Upright member for the doors in a machine guard, two to a door. Heights are from the floor.

1. The door leaf reaches from 300 to 2,080 mm. Horizontal rails join the uprights at top and bottom, and wire mesh is fixed to the back.
2. The leaf is 50.8 mm thick, flush with the fence posts.
3. On the closing side the front face carries a handle, with M6 screws at 1,140 and 1,260 mm, and the target of a door lock, with M6 screws at 1,290 and 1,335 mm. All are on the centre line.
4. On the other side three weld-on hinges are attached to the front face, at 476 to 516, 1,202 to 1,242 and 1,950 to 1,990 mm.
5. A person falling against the middle, 1 kN, must not bend it for good.
6. Doors open either way round, so left and right uprights should be interchangeable. 72 a year.

Since the leaf is 50.8 mm thick, I stand a 38.1 x 50.8 x 3.2 mm S235 tube with its deeper side across the door. That is also the side that resists a fall: 1 kN in the middle of 1,780 mm gives 445 N m, and over 7.3 cm³ that is 61 MPa, slightly more at the screw holes, with about 3 mm of bending. It springs back.

The narrow 38.1 mm face leaves more of the opening to the mesh.

The tube is sawn to 1,780 mm and drilled in a jig. Four 9 mm holes in the front face take M6 rivet nuts, because the wall is too thin to tap. They are drilled in every stile, also in those that carry hinges, so there is one part to stock.

The ends stay open for push-in plugs.

The model, in FreeCAD:

```python
"""Door stile. x runs up it from its lower end, which is 300 mm above the floor; the door's front is toward -z."""

import FreeCAD as App
import Part
from FreeCAD import Vector

X, Z = Vector(1, 0, 0), Vector(0, 0, 1)
NUT_HOLE = 9
LEAF = (38.1, 50.8, 3.2)  # a hollow section: w, h, wall


def grid(xs, ys):
    return [(x, y) for x in xs for y in ys]


def both(v, about=0):
    return about - v, about + v


SWITCH_ZS = (1290, 1335)
LEAF_Z = (300, 2080)
HANDLE_Z = 1200
HANDLE_HOLES = grid([0], both(60))


def span(ends):
    return ends[1] - ends[0]


def rounded_bar(w, h, r, length):
    """A solid bar along x, centred on the x axis, with its long edges rounded."""
    box = Part.makeBox(length, w, h, Vector(0, -w / 2, -h / 2))
    long_edges = [e for e in box.Edges if abs(e.tangentAt(e.FirstParameter).dot(X)) > 0.99]
    return box.makeFillet(r, long_edges)


length = span(LEAF_Z)
holes = [z - LEAF_Z[0] for z in (*(HANDLE_Z + y for _, y in HANDLE_HOLES), *SWITCH_ZS)]

w, h, wall = LEAF
bar = rounded_bar(w, h, 2 * wall, length)
bar = bar.cut(rounded_bar(w - 2 * wall, h - 2 * wall, wall, length))
for x in holes:
    bar = bar.cut(Part.makeCylinder(NUT_HOLE / 2, 2 * wall, Vector(x, 0, -h / 2), Z))

result = bar
Part.show(result)
```
